On top of a pole-mounted fuse cutout, a coil spring presses a contact strip down on the fuse. Something must back that spring and keep rain and ice off it. Dimensions are from an M10 clamping bolt and from the strip's top face at that bolt.

- The part is clamped on the strip under a 23 mm washer. Two 5 mm pins, 12 mm behind the bolt and 8 mm either side, must locate it.
- Spring: 100 mm ahead of the bolt, 22 mm outside, 17.6 mm inside, 26 mm free, 10.5 N/mm. It stands on the strip 24 mm below the datum and must be held at 18 mm. It shortens by another 3 mm as the fuse snaps in.
- Below lie the strip (30 mm wide), a bar (32 mm) and a steel arm (35.3 mm).
- A terminal's backing plate stands 20.5 mm behind the bolt.
- The strip's tip turns upward from 118 mm ahead.
- Decades outdoors, leaning 25° forward.
- 20,000 a year.

The spring pushes up with as much as 11 mm × 10.5 N/mm = 116 N, 100 mm from the only bolt. A flat plate 42 × 2 mm would see 11.6 N·m / 28 mm³, over 400 MPa, and yield. Sides turned down to 14 mm overall make it a channel, and the stress across the bolt hole falls to about 60 MPa. Mild steel is enough, pressed from 2 mm sheet and hot-dip galvanised.

The same sides keep weather off, covering the upper 12 mm of the spring. They stand 38 mm apart inside, which clears the 35.3 mm arm.

The top ramps down 6 mm between bolt and spring. Left level, it would hold the spring at 24 mm and give only 21 N instead of 84 N. A pressed bump, 3.8 mm deep and about 16.6 mm across, sits inside the coil and centres it.

The front edge is 120 mm from the bolt, 9 mm past the coil, and clears the rising tip. The pin holes are 5.2 mm to leave room for zinc.

The part in build123d (millimetres):

```python
"""Hood."""

from build123d import *

BOLT_X = 72
BOLT_HOLE_D = 11
KEYS = [(-12, -8), (-12, 8)]
KEY_HOLE_D = 5.2
TUBE_X = 172
KEYED_END = 20
HOOD_T, HOOD_W, HOOD_R, HOOD_H, HOOD_X, HOOD_DROP, HOOD_RAMP = 2, 42, 3, 14, 120, 6, (28, 78)
BUMP_R = 9
BUMP_H = 3.8
SPRING_X = TUBE_X - BOLT_X


def rounded(corners):
    """A face from corners (u, v) or (u, v, radius)."""
    with BuildSketch(mode=Mode.PRIVATE) as outline:
        with BuildLine():
            Polyline([c[:2] for c in corners], close=True)
        make_face()
        for u, v, radius in [c for c in corners if c[2:] and c[2]]:
            fillet(outline.vertices().sort_by_distance((u, v, 0))[0], radius)
    return outline.sketch


HOOD_LINE = [(-KEYED_END, 0), (HOOD_RAMP[0], 0), (HOOD_RAMP[1], -HOOD_DROP), (HOOD_X, -HOOD_DROP)]


def hood_form(out):
    """The solid under the hood's inner face (out = 0) or outer face (out = HOOD_T), longer and deeper than the hood."""
    (x0, z0), (x1, _), (x2, z2), (x3, _) = HOOD_LINE
    with BuildPart() as form:
        with BuildSketch(Plane.XZ):
            add(rounded([(x0 - 10, -40), (x3 + 10, -40), (x3 + 10, z2 + out), (x2, z2 + out, 150 - out), (x1, z0 + out, 150 + out), (x0 - 10, z0 + out)]))
        extrude(amount=HOOD_W / 2 - HOOD_T + out, both=True)
        fillet([e for e in form.edges() if abs(e.center().Y) > 1 and e.center().Z > -10], HOOD_R + out)
        with Locations((SPRING_X, 0, z2 + HOOD_T + BUMP_R - BUMP_H)):  # the bump that seats the spring
            Sphere(BUMP_R + HOOD_T - out, mode=Mode.SUBTRACT)
    return form.part


(x0, _), (x1, _), (x2, z2), (x3, _) = HOOD_LINE
low = HOOD_T - HOOD_H
with BuildPart() as hood:
    add(hood_form(HOOD_T))
    add(hood_form(0), mode=Mode.SUBTRACT)
    with BuildSketch(Plane.XZ):
        add(rounded([(x0, 5), (x0, -HOOD_R), (x0 + 4, low, 4), (x1, low), (x2, low + z2), (x3, low + z2, 5), (x3, 5)]))
    extrude(amount=HOOD_W, both=True, mode=Mode.INTERSECT)
    Hole(BOLT_HOLE_D / 2)
    with Locations(KEYS):
        Hole(KEY_HOLE_D / 2)

result = hood.part
```
